When an air slide returns, its end plate must land softly on the cylinder's front face. This piece sits in the plate and takes the blow.

1. Datum: the plate's inner face. A 5 mm hole runs from it to 7 mm deep, then widens to 7 mm as far as the outer face at 13 mm. A tool may lie flat on that outer face.
2. The cylinder's face must stop 2.5 mm from the datum, and come no nearer than 1.5 mm at the peak.
3. The flat landing area is a circle of 11.5 mm round the hole's axis.
4. Each stop brings 0.16 J, with 330 N of air thrust behind it; allow 1,420 N at the peak.
5. It must be replaceable without taking the slide apart, and survive -10 to 60 °C.
6. Yearly need: 3,000.

The stop has to give several tenths of a millimetre and recover each time, which suits moulded TPU.

The head nearly fills the landing circle: 11 mm across and 2.5 thick. Its rim is rounded by 0.5, which leaves a 10 mm flat, so the peak pressure is 1,420 / 78.5 = 18 MPa. A squeeze of about 0.42 mm is 17% of the thickness; the permitted 1 mm would be 40%. The true squeeze is to be tested.

A 5 mm stem, 7 long, fills the narrow hole. Behind it a 5.8 mm barb snaps out into the wider part, so the bumper is pressed in from the landing side and needs no screw or glue. The barb tapers to 4 mm to find the hole. It ends 10 mm from the datum, 3 mm below the tool face.

The model, in CadQuery:

```python
"""End bumper. Origin on the plate's inner face, z into the hole; the barb snaps out where the hole widens."""

import cadquery as cq

CORNER_R = 0.5
BUTTON_D = 11
BUTTON_T = 2.5
STEM_D = 5
STEM_L = 7
BARB_D = 5.8
BARB_LAND = 0.5
BARB_L = 2.5

button = cq.Workplane("XY").circle(BUTTON_D / 2).extrude(-BUTTON_T).faces("<Z").edges().fillet(CORNER_R)
stem = cq.Workplane("XY").circle(STEM_D / 2).extrude(STEM_L)
barb = (
    cq.Workplane("XZ")
    .moveTo(0, STEM_L)
    .lineTo(BARB_D / 2, STEM_L)
    .lineTo(BARB_D / 2, STEM_L + BARB_LAND)
    .lineTo(STEM_D / 2 - CORNER_R, STEM_L + BARB_LAND + BARB_L)
    .lineTo(0, STEM_L + BARB_LAND + BARB_L)
    .close()
    .revolve(360, (0, 0, 0), (0, 1, 0))
)

result = button.union(stem).union(barb)
```
